A hinged solar wing locks itself open with a small sprung pin in each hinge. Please design that pin. Distances are from the hinge axis, along the pin.

It slides in a bronze barrel with a 6.6 mm bore, from 15 mm out to a closed end at 26.5 mm. While the wing turns, the pin's end rides on a round lug of 14 mm radius. At 90° a notch 5.3 mm wide comes under it and the pin must drop 3 mm. The notch's flanks run straight down to 11 mm; its mouth is at 13.75 mm.

A coil spring, 4.2 mm outside, presses it from the closed end. It needs 8 mm of length while the pin rides, and gives about 4 N.

The latched hinge takes 15 N m, which is 1.2 kN sideways on the pin in the notch. It works once in orbit, in vacuum, without oil. Make 20 a year.

Spring and pin must share 12.5 mm, so the spring goes inside the pin: a 4.4 mm bore, 6 mm deep, leaves it exactly 8 mm. The pin's top stays 2 mm clear of the closed end.

The tip is 5 mm in the 5.3 mm notch, so it drops in without perfect alignment. Behind it a shoulder to 6.5 mm lands on the notch's mouth after 3 mm and sets the depth.

Latched, the side force acts about 2.9 mm from the hollow section just inside the barrel: 1,200 × 2.9 / 21 = 165 MPa. The solid tip sees less. Stainless 303 yields at about 240 MPa, turns cleanly and doesn't rust during storage.

Tip and body are turned in one go, then the bore. A dry film lets the end slide on the lug where oil would evaporate. The tip's 0.5 mm chamfer leads it into the notch.

CAD program (OpenSCAD, mm):

```openscad
// Latch pin.

$fn = 96;
eps = 0.01;

LEAD_IN = 0.3;
LUG_R = 14;
LATCH_BORE = 6.6;
LATCH_SEAT = 18.5;
LATCH_TIP = 5;
LATCH_NOTCH = 5.3;
LATCH_DROP = 3;
LATCH_SPRING = [0.4, 4.2, 8, 15, 8];
LATCH_ROOF = LATCH_SEAT + LATCH_SPRING[4];

module bore(d, top, bottom) {
    translate([0, 0, bottom])
        cylinder(d = d, h = top - bottom + eps);
}

// Its spring lies inside it, and its shoulder lands on the lug. To fold the wing again on the ground, a hook in the notch pushes it back.
module latch_pin() {
    body = LATCH_BORE - 0.1;
    shoulder = sqrt(pow(LUG_R, 2) - pow(LATCH_NOTCH / 2, 2)) + LATCH_DROP;
    top = LATCH_ROOF - 2;
    tip_chamfer = 0.5;

    difference() {
        rotate_extrude()
            polygon([
                [0, LUG_R],
                [LATCH_TIP / 2 - tip_chamfer, LUG_R],
                [LATCH_TIP / 2, LUG_R + tip_chamfer],
                [LATCH_TIP / 2, shoulder],
                [body / 2, shoulder],
                [body / 2, top - LEAD_IN],
                [body / 2 - LEAD_IN, top],
                [0, top]
            ]);
        bore(LATCH_SPRING[1] + 0.2, top, LATCH_SEAT);
    }
}

latch_pin();
```
